Torque has to travel down a surgical instrument's shaft into a bending wrist. Two identical pieces do this, 2,000 a year, at up to 0.16 N m.

Datum: centre of the wrist-end joint, distances toward the drive end in mm.
- At 0, a coupling of 2.8 bore carries a 0.9 cross pin. Its mouth is countersunk to 1.7 radius, 0.85 from the pin. The joint swings 38° any way.
- 2.8 guide holes: 3.9–10.8, 20.8–28.8, 112.8–120.8, 202.8–210.8.
- A rubber gas seal at 28.8–32.8 grips the piece; keep friction low there.
- The bearing bore is 2.75 from 405.8 to 437.9, then 1.75 to 449.
- The driving pinion has a 1.85 square hole. It sits at 423.6–427.9 for one copy and 429–433.3 for the other.

Bending the wrist slides the piece ±2.3. Washing, and steam at 134 °C.

The end at the wrist is a 2.7 mm ball with a 1.0 mm waisted slot, in which the cross pin swings. Behind it the neck is 1.5 mm: at 38° its flank stands 1.62 mm from the coupling's axis at the mouth, inside the 1.7 mm countersink. Shear there is 16 × 158 / (π × 1.5³), about 240 MPa. The swung joint also bends the neck, by up to 158 × tan 38° = 123 N mm: 32 × 123 / (π × 1.5³), about 370 MPa. Together that is √(370² + 3 × 240²), about 560 MPa, so I use 420 hardened to 48 HRC, which yields above 1,200 MPa.

The long run is 2.7 mm in diameter. It winds up about 10° at full torque. At the seal it necks to 1.9 mm over 9.2 mm, so the rubber rubs on a smaller radius at either end of the slide.

A 1.8 mm square from 421.3 to 435.6 mm covers both pinion places over the whole travel, so one piece serves both. A 1.7 mm pilot beyond it runs in the small bore.

It is turned, milled and hardened by air quench, which distorts so slender a piece less than a liquid would, then ground on its round lengths.

The part in CadQuery (millimetres):

```python
"""Drive shaft."""

from math import cos, radians, sin, sqrt
import cadquery as cq

NOSE_X = 188
WRIST_X = -220
PINION_X = (17.8, 23.2)
PINION_W = 4.3
SPAN = NOSE_X - WRIST_X
DRIVE_D = 2.7
DRIVE_SQUARE = 1.8
DRIVE_PILOT = 1.7
DRIVE_FLOAT = 2.3
DRIVE_END = 37
DRIVE_SQUARE_X = (PINION_X[0] - DRIVE_FLOAT, PINION_X[1] + PINION_W + DRIVE_FLOAT)
GUIDE_X, GUIDE_L = (23, 115, 205), 8
SEAL_X = GUIDE_X[0] + GUIDE_L
SEAL_L = 4
SEAL_NECK = 1.9
LINK = 4.4
CROSS_PIN = 0.9
NECK = 1.5
SWING = 38

NECK_R, NECK_END = 0.6, 2.4


def ball_end():
    """Profile of a universal joint's ball, centred on z = 0, and of its neck toward +z."""
    r, waist = DRIVE_D / 2, NECK / 2
    centre = sqrt((r + NECK_R) ** 2 - (waist + NECK_R) ** 2)
    share = r / (r + NECK_R)
    return (
        cq.Workplane("XZ")
        .moveTo(0, -r)
        .threePointArc((r, 0), ((waist + NECK_R) * share, centre * share))
        .tangentArcPoint((waist, centre), relative=False)
        .lineTo(waist, NECK_END - NECK_R)
        .tangentArcPoint((waist + NECK_R, NECK_END), relative=False)
    )


BALL_SLOT, SLOT_SWING = CROSS_PIN + 0.1, SWING + 2


def ball_slot():
    """The waisted slot in which the cross pin swings: its driving flanks are flat, and its ends round."""
    y, z = 2 * cos(radians(SLOT_SWING)), 2 * sin(radians(SLOT_SWING))
    slot = cq.Workplane("XY")
    for side in (-1, 1):
        fan = (
            cq.Workplane("YZ", origin=(-BALL_SLOT / 2, 0, 0))
            .polyline([(0, 0), (side * y, -z), (side * y, z)])
            .close()
            .extrude(BALL_SLOT)
        )
        rod = (
            cq.Workplane("XY")
            .circle((BALL_SLOT - 0.02) / 2)
            .extrude(2, both=True)
            .rotate((0, 0, 0), (1, 0, 0), side * (90 - SLOT_SWING))
        )
        slot = slot.add(fan).add(rod)
    return slot


DRIVE_L, SQUARE_FROM, SQUARE_TO = (SPAN + x - LINK / 2 for x in (DRIVE_END, *DRIVE_SQUARE_X))
SEAL_RUN = (SEAL_X - DRIVE_FLOAT - 0.3 - LINK / 2, SEAL_X + SEAL_L + DRIVE_FLOAT + 0.3 - LINK / 2)

shaft = (
    ball_end()
    .lineTo(DRIVE_D / 2, SEAL_RUN[0] - 1)
    .lineTo(SEAL_NECK / 2, SEAL_RUN[0])
    .lineTo(SEAL_NECK / 2, SEAL_RUN[1])
    .lineTo(DRIVE_D / 2, SEAL_RUN[1] + 1)
    .lineTo(DRIVE_D / 2, SQUARE_TO - 0.5)
    .lineTo(DRIVE_PILOT / 2, SQUARE_TO)
    .lineTo(DRIVE_PILOT / 2, DRIVE_L - 0.4)
    .lineTo(DRIVE_PILOT / 2 - 0.4, DRIVE_L)
    .lineTo(0, DRIVE_L)
    .close()
    .revolve(360, (0, 0, 0), (0, 1, 0))
    .cut(ball_slot())
)

square = (
    cq.Workplane("XY", origin=(0, 0, SQUARE_FROM))
    .circle(2)
    .rect(DRIVE_SQUARE, DRIVE_SQUARE)
    .extrude(SQUARE_TO - SQUARE_FROM)
)

result = shaft.cut(square)
```
